- Holds the bearings on which a manipulator's upright column turns. Five a year.
- Datum: the top of the hull's cross plate; plus is up. The plate is 9 mm thick, with an 82 mm bore and six M6 threads on a 101 mm circle, the first at 0°.
- Bearings: two taper rollers 32008 (40 x 68 x 19, cups 14.5 wide). The spindle holds the cones' outer faces at +10 and −50 mm.
- A worm wheel, 124 mm across, turns above with its underside at +16 mm. A circlip under it reaches 42 mm from the axis.
- A read head hangs below on two M3 pillars with 6 mm studs, 37.5 mm from the axis at −90° ± 12°.
- Load: 130 N m of tilting and 450 N downward.

Tilting governs, so the cups stand back to back. Their load lines then meet the axis about 52 mm apart, and 130 N m puts 2.5 kN on each bearing.

Both 68 mm seats and the 61 mm bore between them are turned on one axis, which leaves a 3.5 mm shoulder behind each cup. The body is 82 mm outside to fit the plate's bore, so the wall round the cups is 7 mm. That is just enough for the two M3 threads in its lower end.

The flange lies on the plate, so the column's weight presses it down. It is 118 mm across and 8 mm thick. M6 cap heads on it end at +14 mm, 2 mm under the wheel, and lie outside the circlip. Tilting pulls the worst screw with 4 × 130 / (6 × 0.101) = 860 N. Aluminium 6061-T6 serves for these loads.

CAD program (CadQuery, mm):

```python
"""Column socket. z is the height above the floor; the top of the hull's cross plate lies at z = 120."""

import math
import cadquery as cq

PITCH = {2: 0.4, 3: 0.5, 4: 0.7, 5: 0.8, 6: 1, 8: 1.25, 12: 1.75}  # ISO 261, coarse
CLEAR = {2: 2.4, 3: 3.4, 4: 4.5, 5: 5.5, 6: 6.6, 8: 9, 12: 13}  # ISO 273, medium; M12 fine
TAPER_OD = 68
TAPER_CUP = 14.5
SLIP = 0.04
EASE = 0.4
CROSS_Z = 120
SOCKET_D, SOCKET_FLANGE, SOCKET_T, SOCKET_PCD = 82, 118, 8, 101
TAPER_LOW, TAPER_HIGH = 89, 111  # the backs of the two cups
FLAT_READER_R = 37.5  # the column's read head hangs under the socket


def polar(radius, angle):
    return radius * math.cos(math.radians(angle)), radius * math.sin(math.radians(angle))


READER_SCREWS = [polar(FLAT_READER_R, -90 + way * 12) for way in (-1, 1)]
SOCKET_TOP = CROSS_Z + SOCKET_T
SOCKET_FOOT = TAPER_LOW - TAPER_CUP - 1.5


def socket_section():
    """Corners (radius, z) of half the section, with the edges that stand out chamfered."""
    body_r = (SOCKET_D - SLIP) / 2
    flange_r = SOCKET_FLANGE / 2
    cup_r = TAPER_OD / 2
    rib_r = (TAPER_OD - 7) / 2
    return [
        # outside, from the foot upward
        (body_r - EASE, SOCKET_FOOT),
        (body_r, SOCKET_FOOT + EASE),
        (body_r, CROSS_Z),
        (flange_r - EASE, CROSS_Z),
        (flange_r, CROSS_Z + EASE),
        (flange_r, SOCKET_TOP - EASE),
        (flange_r - EASE, SOCKET_TOP),
        # bore, from the top downward
        (cup_r + EASE, SOCKET_TOP),
        (cup_r, SOCKET_TOP - EASE),
        (cup_r, TAPER_HIGH),
        (rib_r + EASE, TAPER_HIGH),
        (rib_r, TAPER_HIGH - EASE),
        (rib_r, TAPER_LOW + EASE),
        (rib_r + EASE, TAPER_LOW),
        (cup_r, TAPER_LOW),
        (cup_r, SOCKET_FOOT + EASE),
        (cup_r + EASE, SOCKET_FOOT),
    ]


def tap(points, d, depth):
    """A thread at its major diameter, upward from the foot; under it the tap drill goes on."""
    foot = cq.Workplane("XY", origin=(0, 0, SOCKET_FOOT)).pushPoints(points)
    thread = foot.circle(d / 2).extrude(depth)
    drill = foot.circle((d - PITCH[d]) / 2).extrude(depth + 2 * PITCH[d], combine=False)
    return thread.union(drill)


def make_column_socket():
    socket = (
        cq.Workplane("XZ")
        .polyline(socket_section())
        .close()
        .revolve(360, (0, 0, 0), (0, 1, 0))
    )
    screw_holes = (
        cq.Workplane("XY", origin=(0, 0, CROSS_Z))
        .polarArray(SOCKET_PCD / 2, 0, 360, 6)
        .circle(CLEAR[6] / 2)
        .extrude(SOCKET_T)
    )
    return socket.cut(screw_holes).cut(tap(READER_SCREWS, 3, 7.5))


result = make_column_socket()
```
